One piece is to serve as right rear leg and back upright of a dining chair. Positions are in mm from the floor below the seat's middle: x right, y rearward, z up. It passes the seat's corner at (161, 179, 429), where a hollow that can be cut to suit and an 8.1 mm bolt hole, pointing 35° rearward of sideways, await it. At the top it carries a rail 60 mm high and 22 mm thick with 8 mm edge rounds. The rail's front face passes (188, 246, 878), leans back 14° and turns 20° forward at its outer end. A 4 mm slat screw comes forward through that rail at (190, 258, 852). Braces 25 mm thick meet the post from the left at z = 310 and from the front at (174, 191, 295). A leaning sitter pushes 225 N rearward at z = 858. Against tipping, the foot must stand at least 244 mm behind the middle, on a 4 mm glide.

The push gives 225 N × 429 mm = 97 N·m at the seat, so no joint belongs there. I use a single oak rod, steam-bent, 34 mm across.

The bolt hole and the spot face for its head cut the section to about 2.2 cm³ in the worst direction, or about 44 MPa. I allow 58 MPa. At 32 mm it would be about 55 MPa, with almost nothing in reserve.

The rod has two bends of 1,050 mm radius: 24° centred above the seat, which lays the back rearward, and 8.5° below it, which flares the foot. The foot lands 247 mm behind the middle. Between the bends is a straight where both braces land.

At the top a lap about 7 mm deep takes the rail and cups its lower edge, so the rail sits on wood as well as on its screw. That screw goes in from the front. The foot is cut level, and both ends are rounded. Brace and slat pilots are bored on the dry-cramped chair, since bent rods never spring back alike.

The model, in FreeCAD:

```python
"""Right post, in its own axes: the origin is the corner of the upper bend, at (144, 161, 560) in the chair.

Y runs up the straight between the bends, and X points rearward and outward, the way the back bends.
"""

import math

import FreeCAD as App
import Part
from FreeCAD import Vector

SEAT_H, SEAT_T, SEAT_SLOPE = 458, 30, 3
OPENING = [(112, -163, 12), (143, -132, 12), (143, 30, 300), (124, 123, 12), (98, 160, 12)]  # under the panel
LEG_D, FOOT_R, POST_TOP_R, END_CHAMFER = 32, 3, 6, 2
LEG_X, LEG_Y, LEG_SPLAY, LEG_TURN = 159, -166, 0.5, 56
LEG_UPPER, LEG_LOWER, LEG_BEND, LEG_R = 312, 132, 11, 600
POST_D = 34  # 2 thicker than the legs, for the load on the back
POST_KNEE, POST_UPPER, POST_MIDDLE, POST_LOWER = (144, 161, 560), 347, 385, 195
POST_BEND, POST_FLARE, POST_R = 24, 8.5, 1050
POST_LEAN, POST_TURN = (6.5, -6.5), 56
TENON_L = 24.5
GLUE_PLAY = 0.05
RAIL_KNEE, RAIL_LEAN = (0, 322, 850), 14
RAIL_H, RAIL_T, RAIL_EDGE_R = 60, 22, 8
RAIL_HALF = 247
RAIL_BEND = 40
SLAT_T = 8
CROSS_AT, CROSS_LEAN, SLAT_SLANT = (0, 237, 600), 7.5, 37
SLAT_KNEE, SLAT_BEND, SLAT_REACH = 85, 5, 232  # the rear slat, from the crossing to a knee and on to a screw
ARCH_D, ARCH_R, REAR_ARCH_R, ARCH_SPLAY, FOOT_COVE = 25, 135, 125, 2, 5
ARCH_TAIL = 35
CROSS_ARCH_Z, SIDE_ARCH_Z = 310, 295  # heights of the foot screws
CROSS_ARCH_TURN, SIDE_ARCH_TURN = 18, 14  # the feet sit this far round the legs: front and rear outboard, the sides inboard
CROWN_FLAT = 2
ARCH_SCREW, RAIL_SCREW, HEAD_SINK = (5, 45), (5, 45), 1
RAIL_SCREW_Z = 9
SLAT_SCREW, GLIDE_SCREW = (4, 35), (4, 25)
BOLT_HOLE = 8.1
BOLT_Z = 10.5
SPOT_D = 20.5
SPOT_DEPTH = 3.5
GLIDE_H = 4
X, Y, Z = Vector(1, 0, 0), Vector(0, 1, 0), Vector(0, 0, 1)

# Screw: joint, grip, d, length; joint: the face between two pieces, Z toward the head, which lies grip above it
# Bore: mouth, d, depth
# Rod: place, path, radius, d
# Cove: centre, direction along the rod, d


def pos(x, y, z=0):
    return App.Placement(Vector(x, y, z), App.Rotation())


def rot(x, y, z):
    """Turns about X, then the new Y, then the new Z."""
    return App.Placement(Vector(0, 0, 0), App.Rotation(X, x) * App.Rotation(Y, y) * App.Rotation(Z, z))


def frame(origin, x_dir, normal):
    """The placement of a plane with the given X direction and normal."""
    return App.Placement(origin, App.Rotation(x_dir, normal.cross(x_dir), normal, "ZXY"))


def turned(vector, axis, angle):
    """A vector turned about an axis through the origin."""
    return App.Rotation(axis, angle).multVec(vector)


def offset(plane, distance):
    return plane * pos(0, 0, distance)


def twin(hollow):
    """The same cove on the left side."""
    centre, along, d = hollow
    return Vector(-centre.x, centre.y, centre.z), Vector(-along.x, along.y, along.z), d


def within(place, plane):
    """A plane of the chair, in the coordinates of the piece at place."""
    return place.inverse() * plane


def pilot(screw):
    joint, grip, d, length = screw
    return joint, 0.7 * d, length - grip + 0.5


def bent_line(path, radius):
    """The edges of a path whose corners are rounded."""
    edges, start = [], path[0]
    for before, corner, after in zip(path, path[1:], path[2:]):
        back, ahead = (before - corner).normalize(), (after - corner).normalize()
        half = back.getAngle(ahead) / 2
        reach = radius / math.tan(half)
        middle = corner + (back + ahead).normalize() * (radius / math.sin(half) - radius)
        first, last = corner + back * reach, corner + ahead * reach
        edges += [Part.LineSegment(start, first).toShape(), Part.Arc(first, middle, last).toShape()]
        start = last
    return edges + [Part.LineSegment(start, path[-1]).toShape()]


def rod_at(rod, level):
    """The point where the centre line of a leg or post passes a level, and its rising direction there."""
    place, path, radius, _ = rod
    to_level = level.inverse()
    for edge in bent_line([place.multVec(point) for point in path], radius):
        low, high = edge.ParameterRange
        if to_level.multVec(edge.valueAt(high)).z >= 0:
            break
    for _ in range(40):
        middle = (low + high) / 2
        if to_level.multVec(edge.valueAt(middle)).z < 0:
            low = middle
        else:
            high = middle
    return edge.valueAt(high), edge.tangentAt(high)


def cove(rod, z):
    """The hollow that a leg or post lies in at a height."""
    centre, along = rod_at(rod, pos(0, 0, z))
    return centre, along, rod[-1] + GLUE_PLAY


def lay_arch(coves, radius, turn):
    """The foot screws of an arch that rises from two legs to the underside of the seat."""
    joints, path = [], []
    first, second = (centre for centre, *_ in coves)
    for (centre, along, d), side in zip(coves, (1, -1)):
        inward = turned(along.cross(second - first), along, side * (turn - 90))
        joints.append(offset(frame(centre, along, inward), d / 2))
    a, b = (offset(joint, ARCH_D / 2 - FOOT_COVE).Base for joint in joints)
    seat_normal = SEAT.Rotation.multVec(Z)
    normal = (b - a).cross(seat_normal).normalize()
    crown = offset(SEAT, CROWN_FLAT - ARCH_D / 2)
    for joint, foot, side in zip(joints, (a, b), (1, -1)):
        rise = turned(normal.cross(joint.Rotation.multVec(Z) * side).normalize(), normal, -side * ARCH_SPLAY)
        height = (crown.Base - foot).dot(seat_normal) / rise.dot(seat_normal)
        path += [foot - rise * ARCH_TAIL, foot + rise * height][::side]
    line = Part.Wire(bent_line(path, radius))
    return [
        (joint, line.distToShape(Part.Vertex(joint.Base))[0] + ARCH_D / 2 - HEAD_SINK, *ARCH_SCREW)
        for joint in joints
    ]


FLOOR = pos(0, 0, GLIDE_H)
SEAT = pos(0, 0, SEAT_H - SEAT_T) * rot(-SEAT_SLOPE, 0, 0)
LEG = SEAT * pos(LEG_X, LEG_Y) * rot(LEG_SPLAY, -LEG_SPLAY, -LEG_TURN) * rot(90, 0, 0)
LEG_PATH = [Y * -LEG_UPPER - turned(Y, Z, LEG_BEND) * LEG_LOWER, Y * -LEG_UPPER, Y * (TENON_L + END_CHAMFER)]
POST = pos(*POST_KNEE) * rot(*POST_LEAN, POST_TURN) * rot(90, 0, 0)
POST_PATH = [
    Y * -POST_MIDDLE - turned(Y, Z, POST_FLARE) * POST_LOWER,
    Y * -POST_MIDDLE,
    Vector(0, 0, 0),
    turned(Y, Z, -POST_BEND) * POST_UPPER,
]
RODS = LEG_ROD, POST_ROD = (LEG, LEG_PATH, LEG_R, LEG_D), (POST, POST_PATH, POST_R, POST_D)
RAIL = pos(*RAIL_KNEE) * rot(-RAIL_LEAN, 0, 0)
RAIL_END = RAIL * rot(0, 0, -RAIL_BEND / 2) * pos(RAIL_HALF, 0) * rot(-90, 0, 0)  # X outward, Y down, Z rearward
CROSS = pos(*CROSS_AT) * rot(90 - CROSS_LEAN, 0, 0)
SLAT = CROSS * pos(0, 0, -1.5 * SLAT_T) * rot(0, 0, 90 - SLAT_SLANT) * rot(90, 0, 0)  # X rises to the right, Y forward

# the bolt stands square to the rear corner of the opening
(x1, y1, _), (x2, y2, _) = OPENING[-2:]
BOLT_AXIS = frame(
    rod_at(POST_ROD, offset(SEAT, BOLT_Z))[0],
    SEAT.Rotation.multVec(Z),
    SEAT.Rotation.multVec(Vector(y2 - y1, x1 - x2, 0)),
)
BOLT_SEAT = offset(BOLT_AXIS, POST_D / 2 - SPOT_DEPTH)
LAP = offset(RAIL_END, -RAIL_T / 2)
LAP_X, LAP_Z = LAP.Rotation.multVec(X), LAP.Rotation.multVec(Z)
POST_TOP = LAP.inverse().multVec(rod_at(POST_ROD, offset(RAIL, RAIL_SCREW_Z))[0])
RAIL_FIXING = (
    frame(LAP.multVec(Vector(POST_TOP.x, POST_TOP.y, 0)), LAP_X, LAP_Z * -1),
    (POST_D - HEAD_SINK) / 2 - POST_TOP.z,
    *RAIL_SCREW,
)
POST_FOOT = frame(rod_at(POST_ROD, FLOOR)[0], X, Z * -1)
POST_GLIDE = (POST_FOOT, GLIDE_H / 2, *GLIDE_SCREW)
POST_BRACE = cove(POST_ROD, CROSS_ARCH_Z)
REAR_ARCH_FEET = lay_arch([twin(POST_BRACE), POST_BRACE], REAR_ARCH_R, CROSS_ARCH_TURN)
SIDE_ARCH_FEET = lay_arch([cove(rod, SIDE_ARCH_Z) for rod in RODS], ARCH_R, SIDE_ARCH_TURN)
SLAT_HEAD = (
    SLAT * pos(SLAT_KNEE, 0) * rot(0, 0, SLAT_BEND) * pos(SLAT_REACH, SLAT_T / 2) * rot(90, 0, -90),
    SLAT_T,
    *SLAT_SCREW,
)
POST_BORES = [pilot(POST_GLIDE), (BOLT_SEAT, BOLT_HOLE, POST_D)]
POST_PILOTS = [*map(pilot, (REAR_ARCH_FEET[1], SIDE_ARCH_FEET[1], SLAT_HEAD))]  # a slat's head screw runs on through the top rail

profile = Part.makeCircle(POST_D / 2)
profile.Placement = frame(POST_PATH[0], Z, POST_PATH[1] - POST_PATH[0])
post = Part.Wire(bent_line(POST_PATH, POST_R)).makePipeShell([Part.Wire(profile)], True, False, 1)
foot = within(POST, POST_FOOT)
post = post.cut(Part.makeCylinder(2 * POST_D, 2 * POST_D, foot.Base, foot.Rotation.multVec(Z)))
post = post.makeFillet(FOOT_R, min(post.Faces, key=lambda face: face.CenterOfMass.y).Edges)
post = post.makeFillet(POST_TOP_R, max(post.Faces, key=lambda face: face.CenterOfMass.y).Edges)

# the lap cups the top rail's lower edge
rail = Part.makeBox(RAIL_T, 2 * RAIL_H, RAIL_HALF, Vector(0, -RAIL_H / 2, -RAIL_HALF))
rail = rail.makeFillet(
    RAIL_EDGE_R, [edge for edge in rail.Edges if abs(edge.tangentAt(edge.FirstParameter).z) > 0.9]
)
rail.Placement = within(POST, frame(LAP.Base, LAP_Z, LAP_X))
post = post.cut(rail)

# spot face for the bolt's head
spot = within(POST, BOLT_SEAT)
post = post.cut(Part.makeCylinder(SPOT_D / 2, POST_D, spot.Base, spot.Rotation.multVec(Z)))

for mouth, d, depth in POST_BORES + POST_PILOTS:
    mouth = within(POST, mouth)
    post = post.cut(Part.makeCylinder(d / 2, depth, mouth.Base, mouth.Rotation.multVec(Z * -1)))

# a through hole whose countersink runs out above the head, clear of a round face
above = 3
joint, grip, d, _ = RAIL_FIXING
mouth = within(POST, offset(joint, grip + above))
down = mouth.Rotation.multVec(Z * -1)
hole = Part.makeCylinder((d + 0.5) / 2, grip + 2 * above, mouth.Base, down)
countersink = Part.makeCone(d + above, 0, d + above, mouth.Base, down)
post = post.cut(hole.fuse(countersink))

result = post
Part.show(result)
```
